Two thousand times a year, a small servo motor needs a pinion for the first gear stage of a robot's forearm drive, running in oil with torque peaks of 6 N m in both directions. The motor's 19 mm shaft ends 42 mm from its flange face and has a 9 mm H6 bore, 22 mm deep, with an M4 thread at the bottom. The mating wheel has module 0.8, 145 teeth and −0.4 profile shift, lies 63.2 mm away between 43 and 56 mm from the flange face, and may come up to 0.12 mm closer through fits and hardening.

The centre distance leaves 13 teeth, with a root diameter of only 9 mm. No bore for the 19 mm shaft fits inside that, so the pinion goes into the shaft instead.

Its 9.02 mm shank is 21 mm long and is shrunk into the bore. The 0.02 mm interference gives about 144 MPa of pressure. At a friction of 0.1 that holds about 38 N m, six times the peak; with the H6 bore in mid-tolerance it is five times, and at its widest over three. An M4 screw through a 4.3 mm hole keeps the pinion from creeping out.

A profile shift of +0.4 avoids undercut at 13 teeth and matches the wheel's −0.4. The teeth are 15 mm long and overlap the wheel by 1 mm at each end.

Each tooth is thinned by 0.06 mm, so with a wheel cut alike the pair still has play when the centres close by 0.12 mm.

The steel is 16MnCr5, hobbed and case-hardened. The shank is then ground true to the pitch circle.

The part in CadQuery (millimetres):

```python
"""Pinion 4."""

import math
import cadquery as cq

LEAD_IN = 0.5
MOTOR_TIP = 42
MOTOR_BORE, MOTOR_BORE_DEPTH = 9, 22  # its shaft is bored for the pinion's shank
FINE_BACKLASH = 0.075  # 0.12 in the first stage of axis 4: its centres may close by 0.16, of which pilot, seats and quench take 0.12 at worst

MODULE, COUNT, SHIFT = 0.8, 13, 0.4
START = MOTOR_TIP - MOTOR_BORE_DEPTH + 1
END = 57
SHANK = (MOTOR_BORE + 0.02) / 2
TIP = MODULE * (COUNT + 2 + 2 * SHIFT) / 2
HOLE = 4.3


def polar(radius, angle):
    return radius * math.cos(math.radians(angle)), radius * math.sin(math.radians(angle))


def half_tooth(module, count, radius, shift, thin):
    """Half the angle that a 20 degree involute tooth spans at a radius."""
    pressure = math.radians(20)
    there = math.acos(min(1, module * count / 2 * math.cos(pressure) / radius))
    thick = math.pi / 2 + 2 * shift * math.tan(pressure) - thin
    return math.degrees(thick / count + math.tan(pressure) - pressure - math.tan(there) + there)


def tooth_gaps():
    """The gaps of a spur gear, to be cut from its blank; a tooth lies on +x."""
    root, base = TIP - 2.25 * MODULE, MODULE * COUNT / 2 * math.cos(math.radians(20))
    radii = [base, (base + TIP) / 2, TIP + 0.05 * MODULE]
    angles = [half_tooth(MODULE, COUNT, r, SHIFT, FINE_BACKLASH) for r in radii]
    gaps = cq.Workplane("XY", origin=(0, 0, MOTOR_TIP)).circle(TIP + MODULE)
    for k in range(COUNT):
        middle = 360 * k / COUNT
        low = [polar(r, middle - a) for r, a in zip(radii, angles)]
        high = [polar(r, middle + a) for r, a in zip(radii, angles)]
        foot = polar(root, middle - angles[0])
        gaps = gaps.lineTo(*foot) if k else gaps.moveTo(*foot)
        gaps = (
            gaps.lineTo(*low[0])
            .threePointArc(low[1], low[2])
            .lineTo(*high[2])
            .threePointArc(high[1], high[0])
            .lineTo(*polar(root, middle + angles[0]))
        )
    return gaps.close().extrude(END - MOTOR_TIP)


# the turned blank, with a lead-in on each free edge
blank = (
    cq.Workplane("XZ")
    .polyline([
        (0, START),
        (SHANK - LEAD_IN, START),
        (SHANK, START + LEAD_IN),
        (SHANK, MOTOR_TIP),
        (TIP - LEAD_IN, MOTOR_TIP),
        (TIP, MOTOR_TIP + LEAD_IN),
        (TIP, END - LEAD_IN),
        (TIP - LEAD_IN, END),
        (0, END),
    ])
    .close()
    .revolve(360, (0, 0, 0), (0, 1, 0))
)

result = blank.faces(">Z").workplane(origin=(0, 0, END)).hole(HOLE).cut(tooth_gaps())
```
